On a spraying drone the tank hangs from brackets that are clamped to its legs. The bracket lies against one side of the leg. Your part closes the clamp from the other side. Origin: the leg's axis, at the bracket's mid-height.

- The leg is a laminate tube, 20 mm outside with a 1.5 mm wall. It may not be drilled here or dented.
- The bracket's flat faces lie 0.3 mm on its own side of the axis. They have four M3 threads, 16.3 mm to either side and 8 mm up and down, and the bracket is 28 mm high.
- M3 button-head screws, 10 mm long with heads 5.7 mm across, come in from your side. They need at least 4 mm of thread in the bracket.
- At full throttle the tank pulls down on each bracket with 110 N, and the clamp must not slip along the leg.
- Crop chemicals wet it.
- 1,200 a year.

The clamp holds by friction alone, so the cap wraps nearly half the tube and spreads its grip over the bracket's full 28 mm height. It is a half ring with a 20 mm bore and a 3 mm wall, and an ear on each side.

That shape is constant along the leg, so I extrude it in 6063, saw it to length, drill four 3.2 mm holes and anodise it. Milling 1,200 a year from solid would cost more for the same part.

The ears reach 20 mm from the axis, so the 5.7 mm screw heads sit wholly on them. They are 4.5 mm thick. Their faces stop 0.3 mm short of the axis, which leaves 0.6 mm to the bracket, so the screws close on the tube and not on metal. A 10 mm screw then has 4.9 mm left for the bracket's thread.

The model, in CadQuery:

```python
"""Bracket cap."""

from math import hypot, sqrt
import cadquery as cq

CLEAR = {2.5: 2.7, 3: 3.2, 4: 4.3, 6: 6.4}  # clearance holes by screw size
GEAR_D = 20
BRACKET_L, BRACKET_D, BRACKET_W, BRACKET_EAR, BRACKET_GAP = 28, 26, 40, 4.5, 0.3
BRACKET_SCREW = (16.3, 8)


def strap_section(plane):
    """Half a ring with two ears."""
    ear_x = BRACKET_GAP + BRACKET_EAR
    root_y = sqrt((BRACKET_D / 2) ** 2 - ear_x**2)
    bore_y = sqrt((GEAR_D / 2) ** 2 - BRACKET_GAP**2)
    return (
        plane.moveTo(BRACKET_GAP, -BRACKET_W / 2)
        .lineTo(ear_x, -BRACKET_W / 2)
        .lineTo(ear_x, -root_y)
        .threePointArc((BRACKET_D / 2, 0), (ear_x, root_y))
        .lineTo(ear_x, BRACKET_W / 2)
        .lineTo(BRACKET_GAP, BRACKET_W / 2)
        .lineTo(BRACKET_GAP, bore_y)
        .threePointArc((GEAR_D / 2, 0), (BRACKET_GAP, -bore_y))
        .close()
    )


cap = (
    strap_section(cq.Workplane("XY", origin=(0, 0, -BRACKET_L / 2)))
    .extrude(BRACKET_L)
    .edges("|Z")
    .filter(lambda e: abs(hypot(e.Center().x, e.Center().y) - BRACKET_D / 2) < 0.01)
    .fillet(0.8)
)

# screw holes through the ears
cap = (
    cap.copyWorkplane(cq.Workplane("YZ"))
    .rarray(2 * BRACKET_SCREW[0], 2 * BRACKET_SCREW[1], 2, 2)
    .circle(CLEAR[3] / 2)
    .cutThruAll()
)

result = cap
```
